Inside a vacuum gripper, four posts have to carry the robot's changer. This part joins them and takes 221 N along the axis. Heights are from the posts' top faces.

- **Posts:** 8.95 mm across, on a 72 mm square, each with an M4 screw from above (head 7.6 × 2.2 mm).
- **Changer:** sits at 12 mm; four M6 on a 50 mm circle, in line with the posts; a 24 mm pilot bore; a 3.05 mm pin hole at (−12, 12). The pilot bore is 5 mm deep; a groove as deep and 12 mm wide runs from it to y = −22 mm and takes the leads over the pilot.
- **Control board:** hangs from M3 screws on a 55 mm square, its top at −1 mm. Plugs stand on it toward +x, −x and −y. Four leads climb from the −y plug, cross into the middle, loop there and rise to the changer.
- **Cover:** along the diagonals its inside is 12 mm high at 35 mm from the axis, 9.7 at 43, 7.3 at 51 and 4.8 at 57.

1,500 a year; keep it light.

Plugs on three sides of the board rule out a closed plate, so I use a cross: four arms, 11 mm wide, from a hub to the posts. It is milled from 6061-T6, arms and holes from above, pads and post seats from below.

The arms step down under the cover. They are 10 mm thick out to 32.5 mm from the axis, 6 mm to 46 mm and 1.5 mm at the tip. A 3 mm pad underneath thickens each tip again and runs inward to the board's screw, which holds the board clear of the hub.

Each arm carries 55 N. The weakest section is at the M6 hole, where 5 mm of width is left: 55 × 26/(5 × 10²/6) = 17 MPa.

Bores 1 mm deep locate the posts. A 23.92 mm pilot, 1.5 mm high, centres the changer, and a pressed 3 mm pin sets its angle. The hub's 18 mm bore leaves room for the loop of leads.

CAD program (build123d, mm):

```python
"""Bridge. z = 0 is the arms' underside, 2 mm above the posts' top faces."""

import math
from build123d import *

M2, M2_5, M3, M4, M6 = (2, 0.4), (2.5, 0.45), (3, 0.5), (4, 0.7), (6, 1)
CLEAR = {M2: 2.2, M2_5: 2.7, M3: 3.4, M4: 4.5, M6: 6.5}
DOWEL_FIT = 2.98
LEAD_IN = 0.3
POST_SQUARE = 72
POST_D = 9
POST_SEAT = 1
BOLT_CIRCLE = 50  # the four M6 of ISO 9409-1-50-4-M6, without its pilot and pin
ARM_W, ARM_ROOT_R, HUB_D, HUB_BORE, HUB_PILOT, HUB_PLAY = 11, 6.5, 24, 18, 1.5, 0.08
ARM_STEPS = [(POST_SQUARE / math.sqrt(2) + ARM_W / 2, 1.5), (46, 6), (32.5, 10)]  # reach and thickness
BRIDGE_H = ARM_STEPS[-1][1]
PAD_H = 3
CLOCK_PIN = (-12, 12)
BOARD_SCREW_SQUARE = 55
UP = (Align.CENTER, Align.CENTER, Align.MIN)
CUT = Mode.SUBTRACT


def square(side):
    """The corners of a centred square."""
    return [(x * side / 2, y * side / 2) for x, y in ((1, 1), (-1, 1), (-1, -1), (1, -1))]


def at(points, z):
    return Locations(*[(x, y, z) for x, y in points])


BOLTS = square(BOLT_CIRCLE / math.sqrt(2))


def arm_outline(reach):
    with BuildSketch(mode=Mode.PRIVATE) as arms:
        Circle(HUB_D / 2 + 1)
        for angle in (45, 135):
            SlotOverall(2 * reach, ARM_W, rotation=angle)
        fillet([v for v in arms.vertices() if math.hypot(v.X, v.Y) < HUB_D / 2 + 1.01 and abs(v.Y) > 0.01], ARM_ROOT_R)
    return arms.sketch


def bridge_pads():
    """Under each arm a pad runs from the board's screw to the post."""
    with BuildSketch(mode=Mode.PRIVATE) as pads:
        for screw, post in zip(square(BOARD_SCREW_SQUARE), square(POST_SQUARE)):
            SlotCenterPoint((Vector(screw) + Vector(post)) / 2, post, ARM_W)
    return pads.sketch


with BuildPart() as bridge:
    for reach, thickness in ARM_STEPS:
        extrude(arm_outline(reach), thickness, dir=(0, 0, 1))
    Cylinder((HUB_D - HUB_PLAY) / 2, BRIDGE_H + HUB_PILOT, align=UP)  # the changer's pilot
    chamfer(bridge.edges().group_by(Axis.Z)[-1], LEAD_IN)
    extrude(bridge_pads(), PAD_H, dir=(0, 0, -1))
    with at(square(BOARD_SCREW_SQUARE), 0):
        Hole(M3[0] / 2)
    Hole(HUB_BORE / 2)
    with at(BOLTS, BRIDGE_H):
        Hole(M6[0] / 2)
    with at([CLOCK_PIN], BRIDGE_H):
        Hole(DOWEL_FIT / 2)
    with at(square(POST_SQUARE), -PAD_H):
        Cylinder(POST_D / 2, POST_SEAT, align=UP, mode=CUT)
        Hole(CLEAR[M4] / 2)

result = bridge.part
```
